An infrared range sensor looks out through a robot's rear cover. It needs a window that keeps dust and fingers out.
- Datum: the middle of an oval opening, 50 × 25 mm, in sheet 2 mm thick.
- On the sheet's inner face stand two M3 studs, 34 mm to either side, 10 mm long, each with a foot 4.7 mm across and 0.7 mm high.
- The sensor's 2 mm mounting plate goes over the same studs behind the window, under nuts 4 mm high.
- The window must not stand out of the cover, and must pass infrared.
- Behind the sheet, a switch's nut begins 20 mm above the middle.
- It has to survive knocks from totes.
- 200 a year.

Knocks rule out glass and speak against acrylic; tinted polycarbonate is tough and lets infrared through. The window is routed from 4 mm sheet in two levels.

The raised oval, 49.4 × 24.4 mm, fills the opening with 0.3 mm of play all round. It is 1.5 mm high, so it sits 0.5 mm below the cover's face, where totes slide past it. Behind it a flange of 84 × 35 mm, 2.5 mm thick, overlaps the opening and ends 17.5 mm above the middle, clear of the switch's nut.

Flange, sensor plate and nut add up to 8.5 mm on the 10 mm studs, so the sensor's own nuts clamp the window too. The 6.5 mm holes clear the studs' feet, and the flange lies flat.

CAD program (FreeCAD, mm):

```python
"""Oval window."""

import FreeCAD as App
import Part
from FreeCAD import Vector

OVAL = (50, 25)
OVAL_FLANGE, OVAL_FLANGE_R, OVAL_PROUD, OVAL_STUD_X, STUD_HOLE, WINDOW_PLAY = (84, 35, 2.5), 6, 1.5, 34, 6.5, 0.6


def holes(points, d, depth):
    return [Part.makeCylinder(d / 2, depth, Vector(x, y, -depth)) for x, y in points]


def block(size, at=(0, 0, 0), r=0):
    """A box that stands on a point, its upright edges rounded."""
    box = Part.makeBox(*size, Vector(at[0] - size[0] / 2, at[1] - size[1] / 2, at[2]))
    if r:
        box = box.makeFillet(r, [e for e in box.Edges if e.BoundBox.ZLength > size[2] / 2])
    return box


def oval(size, at=(0, 0, 0)):
    r = size[1] / 2
    x = size[0] / 2 - r
    wire = Part.Wire([
        Part.LineSegment(Vector(-x, -r, 0), Vector(x, -r, 0)).toShape(),
        Part.Arc(Vector(x, -r, 0), Vector(x + r, 0, 0), Vector(x, r, 0)).toShape(),
        Part.LineSegment(Vector(x, r, 0), Vector(-x, r, 0)).toShape(),
        Part.Arc(Vector(-x, r, 0), Vector(-x - r, 0, 0), Vector(-x, -r, 0)).toShape(),
    ])
    return Part.Face(wire).extrude(Vector(0, 0, size[2])).translated(Vector(*at))


OVAL_STUDS = [(s * OVAL_STUD_X, 0) for s in (1, -1)]

window = block(OVAL_FLANGE, (0, 0, -OVAL_FLANGE[2]), OVAL_FLANGE_R)
window = window.fuse(oval((OVAL[0] - WINDOW_PLAY, OVAL[1] - WINDOW_PLAY, OVAL_PROUD)))
window = window.cut(holes(OVAL_STUDS, STUD_HOLE, OVAL_FLANGE[2])).removeSplitter()

result = window
Part.show(result)
```
